A vertical petrol engine drives two hydraulic pumps by one XPA belt each (12.7 × 10 mm), and we need the pulley on its crankshaft. The shaft is 28.575 mm in diameter with a 6.35 mm square key, whose top lies 17.05 mm from the axis. The pulley fills the 37 mm between the shaft's shoulder above and a blade clutch below. Measured up from the clutch, the belts run at 10 and 27 mm. The pumps stand 325 mm to either side, carry pulleys of 150 mm datum diameter, and must turn at engine speed: 3,600 rpm. The engine gives up to 54 N·m. The key stops 4 mm short of the shoulder. Dusty air; 100 a year.

Equal speeds mean the same 150 mm datum diameter as on the pumps. The rim stands 2.75 mm above the datum line, at 155.5 mm, level with the belts' backs. Both grooves have 38° flanks and are 13 mm deep, which leaves 3 mm free under each belt.

The body is solid 6061-T6, light on the crankshaft. The key presses on it with 54 N·m / 14.3 mm = 3,780 N over roughly 31 × 2.8 mm, about 44 MPa, which this alloy bears easily. Dust and belts would wear bare aluminium, so it is hard-anodised. Bore and keyway are masked for this: a coat 0.05 mm thick grows by half of that on each face, which would close the bore by 0.05 mm and keep the pulley off the shaft.

Grooves and bore are turned in one chucking, so they run true to each other. The keyway is then broached right through, with its floor 17.2 mm from the axis, just clear of the key. Both ends of the bore have a 0.5 mm chamfer.

CAD program (FreeCAD, mm):

```python
"""Crank pulley."""

import math
import FreeCAD as App
import Part
from FreeCAD import Vector

CRANK_KEYWAY = (6.35, 17.2)
XPA_BELT = (12.7, 10, 2.75)
FLANK = math.tan(math.radians(19))
PTO_D = 28.575
PUMP_PULLEY_R = 75
PULLEY_H = 37
GROOVE_IN = 10


def keyway(w, to, z):
    return Part.makeBox(to, w, z[1] - z[0], Vector(0, -w / 2, z[0]))


def vee(belt, datum, z, deeper=0):
    """The corners of a pulley's groove, from below."""
    top, depth, half = datum + belt[2] + deeper, belt[1] + 3 + deeper, belt[0] / 2 + deeper * FLANK
    return [(top, z - half), (top - depth, z - half + depth * FLANK), (top - depth, z + half - depth * FLANK), (top, z + half)]


def make_crank_pulley():
    rim = PUMP_PULLEY_R + XPA_BELT[2]
    points = [
        (PTO_D / 2 + 0.5, 0),
        (rim, 0),
        *vee(XPA_BELT, PUMP_PULLEY_R, GROOVE_IN),
        *vee(XPA_BELT, PUMP_PULLEY_R, PULLEY_H - GROOVE_IN),
        (rim, PULLEY_H),
        (PTO_D / 2 + 0.5, PULLEY_H),
        (PTO_D / 2, PULLEY_H - 0.5),
        (PTO_D / 2, 0.5),
    ]
    profile = Part.Face(Part.makePolygon([Vector(x, 0, z) for x, z in [*points, points[0]]]))
    pulley = profile.revolve(Vector(0, 0, 0), Vector(0, 0, 1), 360)
    return pulley.cut(keyway(*CRANK_KEYWAY, (0, PULLEY_H)))


result = make_crank_pulley()
Part.show(result)
```
